- Catches the water of a pitcher rinser and leads it to a drain, sunk in a counter.
- Datum: middle of the opening, at the counter's top face.
- Above: a flat frame with an opening of 268 × 162 mm lies on the pan's rim and is joined to it, watertight.
- Counter cut-out: 280 × 174 mm.
- Inside: a loose grate stands on the floor on legs 56.5 mm high; its top must lie 1.5 mm above the datum.
- Floor, middle: an upright nozzle, 16 mm in diameter, fixed watertight.
- Floor, 90 mm along the long side: a drain tube of 28 mm bore, fixed watertight from below.
- 5 litres of water a minute, with milk residue; wiped daily.
- 300 a year.

At 300 a year a drawing tool would not pay, so the pan is laser cut from 1.5 mm stainless 304 and its four sides are folded up. The corner seams and their small reliefs are TIG welded shut to make it watertight. Frame, nozzle and drain are welded on in the same way.

The inside measures 268 × 162 mm, so the walls run flush with the frame's opening. The outside is 271 × 165 mm and leaves 4.5 mm all round in the counter. The grate's legs set the depth: 56.5 − 1.5 = 55 mm. The folds have a 1.5 mm inner radius.

The nozzle's hole is 16.2 mm. The drain's hole is 28 mm, the same as the tube's bore, so no lip holds water back. At 10 mm of water it passes 0.6 × 616 mm² × 0.44 m/s, about 9.8 l/min, twice the inflow. The floor is flat, so a film stays behind and has to be wiped.

CAD program (build123d, mm):

```python
"""Rinser pan. A folded tray. Its corner seams and their reliefs are TIG welded shut; the beads are not drawn.
z = 0 is the underside of the floor, 56.5 mm below the brief's datum, which lies level with the rim."""

from build123d import *

RINSER_SHEET = 1.5
PAN_W, PAN_L, PAN_DEPTH, PAN_SEAM = 268, 162, 55, 0.2  # inside
NOZZLE_D = 16
DRAIN_X = 90
DRAIN_D = 32
UP = (Align.CENTER, Align.CENTER, Align.MIN)
DOWN = (Align.CENTER, Align.CENTER, Align.MAX)


def outline(points, plane=Plane.XZ):
    """A closed sketch. A third number is the radius of the arc that ends at that point, + clockwise."""
    with BuildSketch(plane, mode=Mode.PRIVATE) as sketch:
        with BuildLine():
            for a, b in zip(points, [*points[1:], points[0]]):
                RadiusArc(a[:2], b[:2], b[2]) if len(b) == 3 else Line(a[:2], b)
        make_face()
    return sketch.sketch


def ring(r0, r1, z0, z1):
    return [(r0, z0), (r1, z0), (r1, z1), (r0, z1)]


def holes(places, d, depth, above=0.0):
    with Locations(*[p * Pos(0, 0, above) for p in places]):
        Cylinder(d / 2, depth + above, align=DOWN, mode=Mode.SUBTRACT)


def bent_up(x, t, height, start):
    """Section of a flange that rises from a sheet on z = 0, with its outer face at x and an inner radius of t."""
    return [(start, 0), (x - 2 * t, 0), (x, 2 * t, -2 * t), (x, height), (x - t, height), (x - t, 2 * t), (x - 2 * t, t, t), (start, t)]


t = RINSER_SHEET
with BuildPart() as pan:
    Box(PAN_W - 2 * t - 2, PAN_L - 2 * t - 2, t, align=UP)
    for turn, (out, along) in zip((0, 90, 180, 270), 2 * [(PAN_W, PAN_L), (PAN_L, PAN_W)]):
        extrude(outline(bent_up(out / 2 + t, t, PAN_DEPTH + t, out / 2 - 5), Plane.XZ.rotated((0, 0, turn))), along / 2 - t - 1, both=True)
        extrude(outline(ring(out / 2, out / 2 + t, 2 * t + 0.5, PAN_DEPTH + t), Plane.XZ.rotated((0, 0, turn))), along / 2 - PAN_SEAM, both=True)
    holes([Pos(0, 0, t)], NOZZLE_D + 0.2, t)
    holes([Pos(DRAIN_X, 0, t)], DRAIN_D - 4, t)

result = pan.part
```
